At the rear of a battery module, bare copper faces an earthed cast end plate. This part separates them. Datum: x outward from the plate's outer face, y from the middle, z from the module's underside; mm.

- Voltage to the plate: up to 400 V. Flame-retardant.
- Plate: inner face at x -4; six 4.2 holes through it at y 0 and ±70, z 23 and 75, each opening into a bay 3 deep between ribs.
- Tube round it: inside y ±110, z 2.5 to 105.5, corner radius 1.5.
- Live parts reach out to x -6.3.
- A frame behind it rests against its inner face at x -5.5 and sends two 3.8 pegs through at y ±103.5, z 90.
- Must stay on the plate while the plate is fitted.

Only 2.3 mm lies between the live parts and the plate, so the barrier has to be thin, solid and without open joints. A 1.5 mm moulded wall fills the space up to x -5.5 and leaves 0.8 mm to the nearest copper.

It measures 219 x 102 mm, 0.5 mm short of the tube on every side so that it enters freely. Its corners have the tube's 1.5 mm radius.

Six 3.8 mm pegs are moulded on and pass through the plate. Their ends are melted into heads 5.6 mm across and 1 mm high, which stay below the 3 mm ribs. That needs no screws, which would bring metal through the barrier. Two 4 mm holes let the frame's pegs pass. Glass-filled V0 PBT meets the flame requirement and stakes well.

The model, in OpenSCAD:

```openscad
// Rear insulator.

$fn = 96;

WIDTH = 225;
HEIGHT = 108;
CORNER = 4;
SHELL_WALL = 2.5;
CASE_PLAY = 0.5;
INNER_R = CORNER - SHELL_WALL;
INNER_Y = WIDTH / 2 - SHELL_WALL;
ROOF = HEIGHT - SHELL_WALL;
SIDES = [-1, 1];
PLATE_WALL = 4;
BAY_Z = [23, 49, 75];
STAKE_Y = [-70, 0, 70];
REAR_STAKES = [for (y = STAKE_Y, z = [BAY_Z[0], BAY_Z[2]]) [y, z]];
POSTS = [for (side = SIDES) [side * 103.5, 90]];
SKIN = 1.5;
// heat-staked pegs
PEG_D = 3.8;
PEG_HOLE = 4;
HEAD_D = 5.6;
HEAD_H = 1;
INSULATOR_X = -PLATE_WALL - SKIN;
FIT_Y = [CASE_PLAY - INNER_Y, INNER_Y - CASE_PLAY];
FIT_Z = [SHELL_WALL + CASE_PLAY, ROOF - CASE_PLAY];

eps = 0.01;

// The rectangle u by v, extruded from along[0] to along[1], with corners of radius r.
module block(along, u, v, r) {
    rotate([90, 0, 90])
        translate([u[0], v[0], along[0]])
            linear_extrude(along[1] - along[0])
                offset(r)
                    translate([r, r])
                        square([u[1] - u[0] - 2 * r, v[1] - v[0] - 2 * r]);
}

// Pegs along x through a piece whose face is at top, with staked heads.
module pegs(places, root, top) {
    for (p = places)
        rotate([90, 0, 90])
            translate([p[0], p[1], root]) {
                translate([0, 0, -eps])
                    cylinder(d = PEG_D, h = top - root + 2 * eps);
                translate([0, 0, top - root])
                    cylinder(d = HEAD_D, h = HEAD_H);
            }
}

module wall() {
    difference() {
        block([INSULATOR_X, -PLATE_WALL], FIT_Y, FIT_Z, INNER_R);
        for (p = POSTS)
            rotate([90, 0, 90])
                translate([p[0], p[1], INSULATOR_X - eps])
                    cylinder(d = PEG_HOLE, h = SKIN + 2 * eps);
    }
    pegs(REAR_STAKES, -PLATE_WALL, 0);
}

wall();
```
